This cover closes the front of a three-pole 250 A, 660 V breaker, upright in a switchboard. It must give IP20 at the handle and keep arc gas off the operator. Measure from the middle of the panel screws, on the joint with the base.

- Joint: 175 mm high, 112 mm wide, narrowing to 106 mm over the last 25 mm.
- M4 through screws, heads to 8 mm: at 36 × 138 and 36 × 155 mm.
- Handle: pivot 2 mm behind, 4.5 mm down; skirt radius 47.5 mm, width 33.3 mm. Its 20 × 9.4 mm grip swings from 12° below level to 19° above.
- Crossbar: 16 mm journals 31 mm behind, 13.5 mm down, in front-opening slots through the base's partitions, 21 mm either side.
- Terminal covers: 4 mm thick, over the last 27.5 mm; M4 screws at 97 × 134 mm.
- Terminals: three M8 bolts at each end, with 18 mm washers, 36 mm apart and 75 mm up or down, reached from the front. Outside each, 84.5 mm up or down, a 28.6 × 1 mm vent screen slides in from the front. Phase barriers go between them in 3.6 mm grooves.
- Arc cover, which this cover holds down: 103.2 × 36.4 mm, 9 mm thick, its back on the joint, its middle 42.5 mm up.
- Mechanism, between the partitions: rivet heads 40.8 mm across their outer faces, up to 13.3 mm ahead, from 20 mm down to 21.3 mm up. Latch pin 6 mm ahead, 30.5 mm down, reaching 21.7 mm to the right, with a 9 mm clip.
- Trip bar: 7 mm round, on the joint, 43.5 mm down, through both partitions.
- Door: front 35 mm forward, cut-out 90 × 110 mm, centred.

30,000 a year.

The handle's skirt reaches 45.5 mm ahead of the joint, past the door. Only the middle has to follow it, so a 70 × 88 mm raised centre stands on a cover 27 mm deep. Its front lies at 48.5 mm: the skirt, 0.4 mm of air and a 2.6 mm wall. It clears the door's cut-out by 2.5 mm at the closest side.

The window is 23.5 × 42 mm. That passes the swinging grip, while the skirt overlaps the opening by almost 5 mm on each side.

I mould it in BMC, which insulates and does not melt near an arc. Ribs 2.5 mm thick continue the base's partitions, and tongues reach down to close the crossbar's slots. Everything opens to the front or the back, with draft.

The through screws sit in 9 mm wide wells, where 6 mm of material takes the clamping. The terminal covers' screws enter blind moulded-in inserts, so they cannot reach anything live.

The part in CadQuery (millimetres):

```python
"""Cover. x runs across from the middle, y back from the flat front, z up from the bottom end; the brief's datum lies at (0, 27, 87.5)."""

import cadquery as cq

WIDTH = 112
HEIGHT = 175
SEAM = 27
END_WIDTH, END_TAPER, DRAFT, WALL = 106, 25, 0.5, 3.5
PITCH = 36
POLES, SIDES = (-PITCH, 0, PITCH), (-1, 1)
ENDS = (cq.Location((0, 0, 0)), cq.Location((0, 0, HEIGHT), (0, 1, 0), 180))  # load end, line end
BAYS = [cq.Location((x, 0, 0)) * end for end in ENDS for x in POLES]
PARTITIONS = [end * cq.Location((s * PITCH / 2, 0, 0)) for end in ENDS for s in SIDES]
MOUNT_Z = 18.5  # four M4 panel screws at 36 x 138
LID, LID_T, LID_SCREW_X, LID_SCREW_Z = 27.5, 4, 48.5, 20.5
HUMP_X, HUMP_W, HUMP_Z, HUMP_H = 7.5, 70, (36.5, 124.5), 21.5
WINDOW_W, WINDOW_Z = 23.5, (63.5, 105.5)
BAY = 27
SCREEN_W = 28.6
SCREEN_Z = 3
CELLS = ((-37.3, 29.4), (0, 40.2), (37.3, 29.4))  # middle and width of each pole's cell
CELL_END = 26.5
ARC_WALL = 111.8
ARC_COVER_Y = 18
COVER_SCREW_Y = 21
COVER_SCREW_Z = 10
INSERT_D = 6
INSERT_L = 10
LIP_X = 53
LID_SCREWS = [end * cq.Location((s * LID_SCREW_X, 0, LID_SCREW_Z)) for end in ENDS for s in SIDES]
JOURNAL_D = 16
PIVOT = cq.Vector(29, 83)
STOP = cq.Vector(16.5, 106)
BAR = cq.Vector(58, 74)
LATCH = cq.Vector(21, 57)
TRIP = cq.Vector(27, 44)
SKIRT_R = 47.5


def placed(tool, places):
    """Copies of a tool at several places."""
    return cq.Workplane("XY").newObject([tool.val().moved(place) for place in places])


def drafted(face, y0, y1, x=0, z=0, angle=DRAFT):
    """A moulded prism that narrows from y0 to y1."""
    plane = cq.Plane((x, y0, z), (1, 0, 0), (0, y1 - y0, 0))
    return cq.Workplane(plane).placeSketch(face).extrude(abs(y1 - y0), taper=angle)


def pocket(x, width, z0, z1, y0, y1, radius=1):
    face = cq.Sketch().rect(width, z1 - z0).vertices().fillet(radius)
    return drafted(face, y0, y1, x, (z0 + z1) / 2)


def bore(x, z, size, y0, y1):
    return drafted(cq.Sketch().circle(size / 2), y0, y1, x, z)


def drill_x(y, z, diameter, depth):
    return cq.Workplane("YZ", origin=(-depth / 2, y, z)).circle(diameter / 2).extrude(depth)


def case_blank(y, angle):
    half = HEIGHT / 2
    right = [(END_WIDTH / 2, -half), (WIDTH / 2, END_TAPER - half),
             (WIDTH / 2, half - END_TAPER), (END_WIDTH / 2, half)]
    left = [(-px, py) for px, py in reversed(right)]
    plan = (
        cq.Sketch()
        .polygon([*right, *left, right[0]])
        .vertices("<X or >X").fillet(30)
        .reset()
        .vertices("<Y or >Y").fillet(1.2)
        .reset()
    )
    return drafted(plan, SEAM, y, z=half, angle=angle)


def hump_profile(drop):
    low, high = WINDOW_Z
    face = (
        cq.Sketch()
        .polygon([(8, 30), (drop - 8.3, 30), (drop - HUMP_H, low), (drop - HUMP_H, high),
                  (drop - 10.3, 130), (8, 130), (8, 30)])
        .vertices("<X").fillet(20)
        .reset()
    )
    return cq.Workplane("YZ", origin=(-WIDTH, 0, 0)).placeSketch(face).extrude(2 * WIDTH)


def hump(inset):
    plan = (
        cq.Sketch()
        .rect(HUMP_W - 2 * inset, HUMP_Z[1] - HUMP_Z[0] - 2 * inset)
        .vertices().fillet(2)
    )
    raised = drafted(plan, WALL, -HUMP_H - 1, HUMP_X, sum(HUMP_Z) / 2, angle=1.5)
    return raised.intersect(hump_profile(inset))


def lid_seat():
    return (
        cq.Workplane("YZ", origin=(-WIDTH, 0, 0))
        .polyline([(-1, LID + 0.1), (LID_T, LID), (LID_T, 10), (LID_T + 2.3, -1), (-1, -1)])
        .close()
        .extrude(2 * WIDTH)
    )


def cover_blank():
    # shallow track above and below the window, with the on and off marks standing in it
    marks = (
        cq.Workplane("XZ")
        .moveTo(0, 115.5).rect(1.4, 11)
        .moveTo(0, 51).circle(5.6).circle(4.2)
        .extrude(30)
    )
    stripe = pocket(0, WINDOW_W + 0.2, 30, 130, -HUMP_H - 1, -5).cut(hump_profile(0.6)).cut(marks)
    return (
        case_blank(0, 1)
        .faces("<Y").edges().fillet(0.6)
        .union(hump(0))
        .edges(cq.selectors.BoxSelector((-40, -0.01, 30), (50, 0.01, 130)))  # foot of the hump
        .fillet(1)
        .cut(stripe)
        .cut(placed(lid_seat(), ENDS))
    )


cover = cover_blank()
for x, width in CELLS:
    cover = cover.cut(pocket(x, width, CELL_END, HEIGHT - CELL_END, SEAM, LID_T + 2.5))
    cover = cover.cut(pocket(x, width, 30, HEIGHT - 30, SEAM, WALL))
for x, width in (CELLS[1], (38.5, 26)):  # the raised centre is cored out
    cover = cover.cut(hump(3).intersect(pocket(x, width, 30, HEIGHT - 30, SEAM, -HUMP_H)))
cover = cover.union(pocket(0, WINDOW_W + 5, WINDOW_Z[0] - 2.5, WINDOW_Z[1] + 2.5, 2.4 - HUMP_H, -10))
# room for the handle's skirt
skirt = drill_x(PIVOT.x, PIVOT.y, 2 * SKIRT_R + 0.8, 40)
cover = cover.cut(skirt.intersect(pocket(0, 35, 30, HEIGHT - 30, SEAM, -HUMP_H)))
cover = cover.cut(pocket(0, WINDOW_W, *WINDOW_Z, -8, -HUMP_H - 1, 0.6))
# partitions and ribs hold the arc cover down
cover = cover.cut(pocket(0, 60, ARC_WALL - 0.4, HEIGHT - CELL_END, SEAM, ARC_COVER_Y))
for x, width in CELLS:
    cover = cover.union(pocket(x, width + 2, 139, 142, WALL - 1, ARC_COVER_Y, 0.5))
for s in SIDES:  # lips of the stepped joint, tongues that close the crossbar's bearings
    cover = (
        cover
        .union(pocket(s * LIP_X, 2, 33.2, 144.8, SEAM, SEAM + 2, 0.5))
        .union(pocket(s * 23.5, 3.6, 48.5, 111, WALL - 1, SEAM, 0.5))
        .union(pocket(s * 23.9, 2.2, 49, 110.5, SEAM, SEAM + 8, 0.5))
        .union(pocket(s * 22, 2.2, BAR.y - JOURNAL_D / 2, BAR.y + JOURNAL_D / 2, SEAM, BAR.x - 5, 0.5))
    )
cover = cover.cut(drill_x(BAR.x, BAR.y, JOURNAL_D + 0.4, 50))
# room for the frames' rivet heads, the latch pin and the trip bar
cover = cover.cut(pocket(0, 41.6, LATCH.y, STOP.y + 4, SEAM, 12))
cover = cover.cut(pocket(0, 44.2, LATCH.y - 6, LATCH.y + 6, SEAM, LATCH.x - 5))
cover = cover.cut(drill_x(TRIP.x, TRIP.y, 8, 50))

cover = cover.cut(placed(pocket(0, BAY, -3, 4.5, SEAM, 0, 0.7), BAYS))
cover = cover.cut(placed(pocket(0, SCREEN_W + 1, SCREEN_Z - 1.1, SCREEN_Z + 1.1, SEAM, 0, 0.6), BAYS))
cover = cover.cut(placed(pocket(0, 3.6, -3, 4, SEAM, 0), PARTITIONS))  # groove for a phase barrier

# lips lap the joint between terminals and screws
cover = cover.cut(placed(pocket(0, 22, 2, CELL_END - 3, SEAM, 0), BAYS))
for s in SIDES:
    cover = cover.union(placed(pocket(s * 12, 1.8, 5, CELL_END - 2, SEAM, SEAM + 5, 0.5), BAYS))

# the panel screws, too, clamp the cover to the base
cover = cover.cut(
    placed(pocket(0, 9, COVER_SCREW_Z - 4.5, MOUNT_Z + 4.5, LID_T, COVER_SCREW_Y, 4.4), PARTITIONS)
)
for z in (COVER_SCREW_Z, MOUNT_Z):
    cover = cover.cut(placed(bore(0, z, 4.7, SEAM, COVER_SCREW_Y), PARTITIONS))

# blind bosses round the inserts
cover = cover.union(placed(bore(0, 0, 10.6, LID_T, LID_T + INSERT_L + 3), LID_SCREWS))
recess = cq.Workplane("XZ", origin=(0, LID_T, 0)).circle(INSERT_D / 2).extrude(-INSERT_L)
cover = cover.cut(placed(recess, LID_SCREWS))

result = cover
```
